- Squeezes two copper blades onto the contact between them, with about 90 N, for 3,000 operations.
- Datum: the line through two seats, one in each blade's outer face. These faces are 13 mm apart with the switch closed.
- Each seat is a 3.3 mm drilled hole, 0.7 mm deep with a 1 mm drill point below.
- The blades' front edges lie 18 mm forward of the datum; the spring must reach round them.
- Midway between the blades, 27.0 mm forward, it threads a 4.3 mm hole in a 4 mm thick steel carrier and must touch the hole's front rim.
- A second spring works 16 mm further along the blade.
- Greased, -60 to +40 °C; 18,000 needed yearly.

A nearly closed ring of round wire reaches round the blade edges and needs no other fixing than its own grip.

At the point opposite the tips the lever is 27.7 mm, so 90 N bends the wire with 2.5 Nm. In 3 mm wire that is about 940 MPa, which calls for spring steel.

On the blades the ring has a radius of about 15 mm on the wire's centreline. This clears the blades' edges by about 5 mm and brings the wire against the front rim of the carrier's hole. Near each end the wire curls in at a 6 mm radius, so the tips stand square in their seats and bed on the drill's cone.

A wire bender forms it. On the blades its tips are 11.4 mm apart; a ring bent to that shape would not squeeze them at all. 90 N opens a ring of this wire and shape by about 2.8 mm and turns each tip by about 4°. So the program draws the ring free, with its tips 8.6 mm apart and leaning 4°, a 14.55 mm radius and ends curled through 40°. Spreading it into place gives the force and squares the tips. That force is an estimate, to be measured on the first batch.

CAD program (CadQuery, mm):

```python
"""Contact spring, drawn free, as it is bent; the blades spread it."""

from math import cos, radians, sin
import cadquery as cq


def polar(radius, angle):
    return radius * cos(radians(angle)), radius * sin(radians(angle))


TONGUE_T = 5
BLADE_T = 4
BLADE_X = TONGUE_T / 2 + BLADE_T
WIRE = 3
CLIP_R = 14.55  # about 15 on the blades
CLIP_BEND = 6
CLIP_CURL = 40
CLIP_SPREAD = 2.8  # 90 N opens the tips this far
CLIP_LEAN = 4  # each tip turns this far as the ring opens, and then stands square in its seat
SEAT_D, SEAT_DEPTH, SEAT_POINT = 3.3, 0.7, 1  # the whole rim of a tip beds in the drill's cone
CLIP_TIP = BLADE_X - SEAT_DEPTH - SEAT_POINT * (1 - WIRE / SEAT_D) - CLIP_SPREAD / 2
CURL_ANGLE = 90 + CLIP_LEAN - CLIP_CURL
CURL_AT = polar(CLIP_R - CLIP_BEND, CURL_ANGLE)
LEAN_Y, LEAN_X = polar(CLIP_BEND, CLIP_LEAN)
CURL_FOOT = CURL_AT[0] - LEAN_X  # where the straight tip meets its curl
TIP_Y = (CURL_FOOT - CLIP_TIP) * LEAN_X / LEAN_Y
CLIP_Y = LEAN_Y + CURL_AT[1]  # centre of the large bend
CURL_X, CURL_DROP = polar(CLIP_R, CURL_ANGLE)
CURL_Y = CLIP_Y - CURL_DROP

path = (
    cq.Workplane("XY")
    .moveTo(CLIP_TIP, TIP_Y)
    .lineTo(CURL_FOOT, 0)
    .tangentArcPoint((CURL_X, CURL_Y), relative=False)
    .threePointArc((0, CLIP_Y + CLIP_R), (-CURL_X, CURL_Y))
    .tangentArcPoint((-CURL_FOOT, 0), relative=False)
    .lineTo(-CLIP_TIP, TIP_Y)
    .wire()
)

tip = cq.Workplane("YZ", origin=(CLIP_TIP, TIP_Y, 0)).transformed(rotate=(0, -CLIP_LEAN, 0))
clip = tip.circle(WIRE / 2).sweep(path)

result = clip
```
